Users of a CNC rotary table bolt their fixtures to a round plate on the front of its horizontal spindle. There are no jaws.

- **Spindle:** flat face 176 mm across, with a central pilot 70 mm in diameter that stands 6 mm out. The plate must come off for regrinding or exchange from the front.
- **Fixtures:** M10 T-nuts on a 130 mm circle, in four 12 mm slots to DIN 650 at 90 degrees.
- **Centring:** a 25 mm plug on the spindle's axis.
- **Work:** 80 kg, centre of gravity 100 mm ahead of the plate and up to 50 mm off centre.
- **Torque:** 250 N m with the spindle locked, from 210 N m of cutting and the off-centre weight.
- **Environment:** flood coolant and chips.
- **Needed:** 300 a year.

The T-slots set the thickness. A 12 mm slot to DIN 650 goes 20 mm deep here, with a head space 19 x 8 mm under a 12 mm lip. A 30 mm plate keeps 10 mm under the slots, or 3.5 mm where they pass over the pilot's recess.

It is turned from C45, the slots are milled, and faces, recess and centre bore are ground. The slots run out at the rim so that the T-cutter can enter. Inside they stop 2 mm short of the 25 mm plug bore.

The recess is 6.5 mm deep for a 6 mm pilot, so the plate seats on its face and not on the pilot's end.

Four M12 screws sit between the slots on a 92 mm circle, with their heads sunk 1 mm below the face. To hold 250 N m by friction at 0.15, each must clamp with 250 / (0.046 x 4 x 0.15) = 9 kN, which is easy for an M12. Two fine setting rings, 70 and 120 mm across, are cut in the front.

The model, in build123d:

```python
"""Faceplate. z runs forward along the spindle's axis: the plate seats on the spindle's flat face at z = 40, and its front is at z = 70."""

from math import cos, hypot, radians, sin
from build123d import *

CLEAR = {4: 4.5, 5: 5.5, 6: 6.6, 8: 9, 12: 13.5}
SINK = {4: (8, 4.5), 5: (10, 5.5), 6: (11, 6.5), 8: (14, 10), 12: (20, 13)}  # counterbores: diameter, depth
FACE_X = 70
NOSE_X = 40
TABLE_R = 88
BORE_R = 12.5
PILOT_R = 35
PILOT_H = 6
SLOT_W, TEE_W, TEE_H, SLOT_H, SLOT_END = 12, 19, 8, 20, 24  # T-slot 12, DIN 650
SETTING_R, SETTING_H, SINK_EDGE = (35, 60), 0.5, 1.5
TABLE_BOLTS = (46, 4, 45)


def plain(radius, start, end, chamfer=0.5):
    return [(radius, start, chamfer), (radius, end, chamfer)]


FACEPLATE = plain(TABLE_R, NOSE_X, FACE_X, 1), [(PILOT_R, NOSE_X, 0.5), (PILOT_R, NOSE_X + PILOT_H + 0.5), (BORE_R, NOSE_X + PILOT_H + 0.5), (BORE_R, FACE_X, 1)]


def circle(bolts):
    radius, count, first = bolts
    return [(radius * cos(a), radius * sin(a)) for a in (radians(first + 360 * k / count) for k in range(count))]


def spots(frame, places, z=0, turn=Rot()):
    return [frame * Pos(u, v, z) * turn for u, v in places]


def chamfered(outline):
    """The corners of a turned outline, with each chamfer as two of them."""
    points = []
    for k, (r, z, *size) in enumerate(outline):
        if not any(size):
            points.append((r, z))
            continue
        for near_r, near_z, *_ in (outline[k - 1] if k else outline[-1], outline[(k + 1) % len(outline)]):
            step = size[0] / hypot(near_r - r, near_z - z)
            points.append((r + (near_r - r) * step, z + (near_z - z) * step))
    return points


def section(outside, bore=None):
    bore = bore or [(0, outside[0][1]), (0, outside[-1][1])]
    return Face(Wire.make_polygon([(r, 0, z) for r, z in chamfered(outside + bore[::-1])]))


def sunk(d, places):
    with Locations(*places):
        CounterBoreHole(CLEAR[d] / 2, SINK[d][0] / 2, SINK[d][1])


with BuildPart() as plate:
    revolve(section(*FACEPLATE), Axis.Z)
    for width, height in ((SLOT_W, SLOT_H), (TEE_W, TEE_H)):
        with BuildSketch(Plane.XY.offset(FACE_X - SLOT_H)):
            with PolarLocations(SLOT_END + TABLE_R / 2, 4):
                SlotCenterToCenter(TABLE_R, width)
        extrude(amount=height, mode=Mode.SUBTRACT)
    sunk(12, spots(Pos(), circle(TABLE_BOLTS), FACE_X))
    with Locations(*spots(Pos(), circle(TABLE_BOLTS), FACE_X)):
        CounterSinkHole(SINK[12][0] / 2, SINK[12][0] / 2 + SINK_EDGE, 2, 90)
    for r in SETTING_R:
        revolve(Face(Wire.make_polygon([(r - SETTING_H, 0, FACE_X), (r, 0, FACE_X - SETTING_H), (r + SETTING_H, 0, FACE_X)])), Axis.Z, mode=Mode.SUBTRACT)

result = plate.part
```
